- Joins two AA cells in series at one end of a toy's battery bay. Two per toy, one at each end: 200,000 a year.
- Datum: the bay's end wall, the body seam (depth) and the bay's mid-height.
- Cell axes: depth 17.3, 7.4 below mid-height; and depth 30.1 at mid-height. At one end of the bay the first is the plus pole. At the other end all heights are reversed, and the second is the plus pole.
- Each minus pole is met by a coil spring, 5 outside and 4.1 inside, soldered on. It presses with up to 5 N.
- Plus pips stand at least 1 mm proud. Plastic lips, their edges 3.1 from the cells' axes, stand 2.2 off the end wall; a reversed cell's flat end rests on them and must not make contact.
- Grooves hold the edges at 11.4 below and 2 above mid-height, from depth 9.9. Ramps in them leave 0.35 to the wall.
- At the end where the first cell has its plus pole, a bevel fills the bay's lower inner corner, from 9.4 below mid-height at depth 9.9 to 14.8 below at depth 12.6.
- The door slopes in over the outer cell. On the first cell's side its inside comes as near mid-height as 11.4 at depth 26.2, and 6.8 at depth 33.6.
- Current 0.6 A, briefly 1.2 A. It must stay in when cells are pulled out.

Either pole can be the plus, so both get the same stud and one shape serves both ends of the bay.

The stud is embossed 1.2 high from 0.4 sheet, so its tip stands 1.6 off the wall. That is 0.6 short of the lips, which a reversed cell can't bridge, while a 1 mm pip reaches it before the cell's shoulder meets the lips. Its foot is 4.0 across and centres the 4.1 bore of the coil.

DC01 steel, stamped in a progressive die, is cheap and stiff; nickel plating lets it take solder. Resistance hardly matters: 15 mm of path through 0.4 × 6.8 is under 1 mΩ.

The 0.4 sheet wedges in the 0.35 left by the ramps. A 0.15 barb on each long edge bites into the plastic and holds the plate when a cell is pulled. The outline narrows toward the outer cell, where the door slopes in, and stays over 2 clear of it. The corner at the bay's floor is cut off to clear the bevel.

CAD program (CadQuery, mm):

```python
"""Link contact."""

import cadquery as cq

CELL_PITCH = 14.8
BAY_FLOOR = 9.9
INNER_CELL_Y, OUTER_CELL_Y = 17.3, 30.1
STRIP = 0.4
STUD_D = 1.6
STUD_HIGH = 1.2
BARB = 0.15
BARB_AT = 14
LINK_EDGES = (-11.4, 2)


def barb(edge, way):
    """A saw tooth on an edge, which bites into the rib beside it."""
    return [(BARB_AT - 1, edge), (BARB_AT + 1, edge + way * BARB), (BARB_AT + 1.4, edge)][::-way]


LINK_STUDS = [(INNER_CELL_Y, -CELL_PITCH / 2), (OUTER_CELL_Y, 0)]
LINK_OUTLINE = [
    (12, LINK_EDGES[0]),
    *barb(LINK_EDGES[0], -1),
    (21.5, LINK_EDGES[0]),
    (33.6, -3.4),
    (33.6, 3.4),
    (27.4, 3.4),
    (27.4, LINK_EDGES[1]),
    *barb(LINK_EDGES[1], 1),
    (BAY_FLOOR + 0.2, LINK_EDGES[1]),
    (BAY_FLOOR + 0.2, -8),
]

cone = cq.Solid.makeCone(STUD_D / 2 + STUD_HIGH, STUD_D / 2, STUD_HIGH)
studs = cq.Workplane("XY").pushPoints(LINK_STUDS).eachpoint(lambda loc: cone.moved(loc))

plate = (
    cq.Workplane("XY")
    .polyline(LINK_OUTLINE)
    .close()
    .extrude(STRIP)
    .union(studs.translate((0, 0, STRIP)))
    .cut(studs)
)

result = plate
```
